Between the middle and top decks of a small quadcopter, both 2 mm phenolic laminate and 19 mm apart, four of these carry the catching loads from the cage posts below to those above. M3 studs enter on its axis from both sides, each standing 6 mm out of its deck and tightened to a pull of 1000 N. Allow for a bending moment of 790 N mm at the lower seat, where nuts 6.4 mm across their corners stand 10.3 mm from the axis; it must be possible to hold the part still while a post is tightened, and the yearly need is 80.

Both decks are soft compared with metal, so both ends need a broad seat. I turn a spool from aluminium 7075: a 6 mm shank with a 10 mm flange at each end and 45° cones between. The flanges clear the nuts by 10.3 − 3.2 − 5 = 2.1 mm.

The lower flange stays fully round, because it takes the bending. Its 9.4 mm face presses with 16 MPa and stays shut up to 1000 x (9.4² + 3.2²) / (8 x 9.4) = 1,300 N mm.

The upper flange has two flats, 8 mm across, so a thin spanner can hold the part. They cost little seat: the pressure there rises to about 18 MPa.

The tapping drill runs right through the 19 mm length. Each end has 7 mm of M3 thread, 1 mm more than the stud needs.

The part in build123d (millimetres):

```python
"""Short standoff, drawn upside down: z = 0 is the upper seat, where the flats are."""

from build123d import *

M3 = 3
M3_PITCH = 0.5
POST_D = 6
POST_CHAMFER = 0.3
POST_THREAD, POST_HOLE = 7, 18  # depth of thread and of its hole
FLANGE_D, FLANGE_T = 10, 1  # bears on the laminate with 16 MPa, and stays shut to 1300 N mm, of which the catch asks 790
FLATS_L = 4
FLANGE_FLATS = 8
SHORT_STANDOFF_L = 19
UP = (Align.CENTER, Align.CENTER, Align.MIN)
FLIP = Rot(180, 0, 0)


def turned(profile):
    """A half section of (radius, z) points, to be revolved about z."""
    with BuildSketch(Plane.XZ) as section:
        Polygon(*profile, align=None)
    return section.sketch


def post_outside(length, diameter=POST_D, flanges=0):
    """From z = 0 up. One flange lies at the upper end, a second at the lower."""
    r, rim, c = diameter / 2, FLANGE_D / 2, POST_CHAMFER
    plain, flange = [(r - c, 0), (r, c)], [(rim - c, 0), (rim, c), (rim, FLANGE_T), (r, FLANGE_T + rim - r)]
    return (flange if flanges == 2 else plain) + [(x, length - z) for x, z in (flange if flanges else plain)[::-1]]


length = SHORT_STANDOFF_L
diameter = POST_D
flanges = 2
flats = FLANGE_FLATS

with BuildPart() as part:
    revolve(turned([(0, 0), *post_outside(length, diameter, flanges), (0, length)]), Axis.Z)
    if flats:
        with GridLocations(0, flats + FLANGE_D, 1, 2):
            Box(FLANGE_D, FLANGE_D, FLATS_L, align=UP, mode=Mode.SUBTRACT)
    with Locations(Pos(0, 0, 0), Pos(0, 0, length) * FLIP):
        Cylinder(M3 / 2, POST_THREAD, align=UP, mode=Mode.SUBTRACT)
        Cylinder((M3 - M3_PITCH) / 2, POST_HOLE, align=UP, mode=Mode.SUBTRACT)

result = part.part
```
